One piece has to take the drive from a gearbox and turn a floor robot's main brush, yet let the owner pull the brush out by hand. The brush's far end drops first, and it must come free at a tilt of 7.5 degrees.

Positions are along the brush's axis from the gearbox's inner face, outward positive. The brush's core ends at -5 and has a square bore of 6.4. The gearbox has two nylon bearings: 9.15 bore from 0 to 6.05, and 8.2 bore from 9.35 to 11.6. Between them a nylon idler drives at 1:1: 37 teeth, module 0.6, 20 degrees, profile shift -0.3, 3 wide from 6.2 to 9.2, at 21.9 centres.

Speed is 1,100 rpm. Torque is 0.04 N m, and 0.12 in a jam. Expect fine dust and hair. 60,000 a year.

Teeth, journals and coupling lie on one axis, so I mould them as one piece. Acetal runs well on the nylon idler and in the nylon bearings.

The gear copies the idler: 37 teeth, module 0.6, shift -0.3, 3 wide. The inner journal tapers from 9.0 at the gear to 8.8 for draft, and the outer one is 8. The gear's faces have 0.15 on each side.

The square stub measures 6.25 and is 5 long inside the core. A straight stub of that length would jam when the brush tilts. Only the first 1 mm in the bore is therefore full size, and the remaining 4 taper at 8 degrees a side. That short band must carry the jam: 120 N mm over four faces at about 2 mm is 15 N a face, which acetal bears.

The journal's shoulder stays 0.6 from the core. A bore right through keeps the wall at about 2.1 mm in the inner journal and 1.5 in the outer one, so that the journals stay round as they cool.

The part in FreeCAD (millimetres):

```python
"""Roller gear. With its journals and the square stub that turns the roller; z = 0 is the gearbox's inner face."""

import FreeCAD as App
import Part
from FreeCAD import Vector
from math import acos, cos, degrees, pi, radians, sin, sqrt, tan

THIN = 1.8
RIB_DRAFT = 0.6
MODULE = 0.6
WHEEL_Z = 37
SHIFT, BACKLASH = 0.3, 0.06
GEAR_W = 3
LEVEL_STEP = 3.9
LEVELS = [2.3 + k * LEVEL_STEP for k in range(4)]  # above the gearbox's inner face
CORE_L = 146
CORE_BORE = 6.4
DRIVE_Y = 78
DRIVE_ROOF = LEVELS[1] + GEAR_W + 0.6
JOURNAL_D = 9
STUB_GAP = 0.6
STUB_L = 5
STUB_TAPER = 8


def polar(radius, angle, z=0):
    return Vector(radius * cos(radians(angle)), radius * sin(radians(angle)), z)


def rounded_square(width, corner, z):
    """The outline of a square about z, with round corners."""
    middle = (width / 2 - corner) * sqrt(2)
    corners = []
    for k in range(4):
        centre = polar(middle, 45 + 90 * k, z)
        corners.append([centre + polar(corner, 90 * k + a) for a in (0, 45, 90)])
    edges = []
    for k in range(4):
        edges.append(Part.Arc(*corners[k]).toShape())
        edges.append(Part.makeLine(corners[k][2], corners[(k + 1) % 4][0]))
    return Part.Wire(edges)


def turned(profile):
    """A solid of revolution about z through (radius, z) points, from the bottom up."""
    stages = [
        Part.makeCone(r0, r1, z1 - z0, Vector(0, 0, z0))
        for (r0, z0), (r1, z1) in zip(profile, profile[1:])
    ]
    return stages[0].multiFuse(stages[1:]) if len(stages) > 1 else stages[0]


def teeth(module, count, shift, z):
    """Involute teeth of 20 degrees; the first points along x."""
    pitch, slope = module * count / 2, radians(20)
    base, tip, root = pitch * cos(slope), pitch + module * (1 + shift), pitch - module * (1.25 - shift)
    involute = lambda a: tan(a) - a
    half = lambda r: degrees((pi / 2 + 2 * shift * tan(slope) - BACKLASH / module) / count + involute(slope) - involute(acos(base / max(r, base))))
    foot = max(root, base)
    edges = []
    for k in range(count):
        mid = 360 * k / count
        point = lambda r, side: polar(r, mid + side * half(r), z)
        if foot > root:
            edges.append(Part.makeLine(point(root, -1), point(foot, -1)))
        edges.append(Part.Arc(point(foot, -1), point((foot + tip) / 2, -1), point(tip, -1)).toShape())
        edges.append(Part.makeLine(point(tip, -1), point(tip, 1)))
        edges.append(Part.Arc(point(tip, 1), point((foot + tip) / 2, 1), point(foot, 1)).toShape())
        if foot > root:
            edges.append(Part.makeLine(point(foot, 1), point(root, 1)))
        edges.append(Part.makeLine(point(root, 1), polar(root, mid + 360 / count - half(root), z)))
    return Part.Face(Part.Wire(edges))


CORE_END = CORE_L / 2 - DRIVE_Y  # the roller's driven end, in the frame of its gearbox

gear = teeth(MODULE, WHEEL_Z, -SHIFT, LEVELS[1]).extrude(Vector(0, 0, GEAR_W))
journal = turned([(JOURNAL_D / 2 - 0.1, CORE_END + STUB_GAP), (JOURNAL_D / 2, LEVELS[1])])

width, corner = CORE_BORE - 0.15, 0.7
square = rounded_square(width, corner, CORE_END - 1)
stub = Part.Face(square).extrude(Vector(0, 0, STUB_GAP + 1))
inset = (STUB_L - 1) * tan(radians(STUB_TAPER))
end = rounded_square(width - 2 * inset, corner - inset, CORE_END - STUB_L)
taper = Part.makeLoft([end, square], True, True)  # the roller tilts 9 degrees on it, and is free at 7.5

post_root, post_tip = LEVELS[1] + GEAR_W, DRIVE_ROOF + THIN
post_r = (JOURNAL_D - 1) / 2
post = turned([(post_r + (post_tip - post_root) * tan(radians(RIB_DRAFT)), post_root), (post_r, post_tip)])

bore = turned([(1.2, CORE_END - STUB_L), (1.3, CORE_END + 1), (2.3, CORE_END + 2), (2.5, DRIVE_ROOF + THIN)])

result = gear.multiFuse([journal, stub, taper, post]).removeSplitter().cut(bore).removeSplitter()
Part.show(result)
```
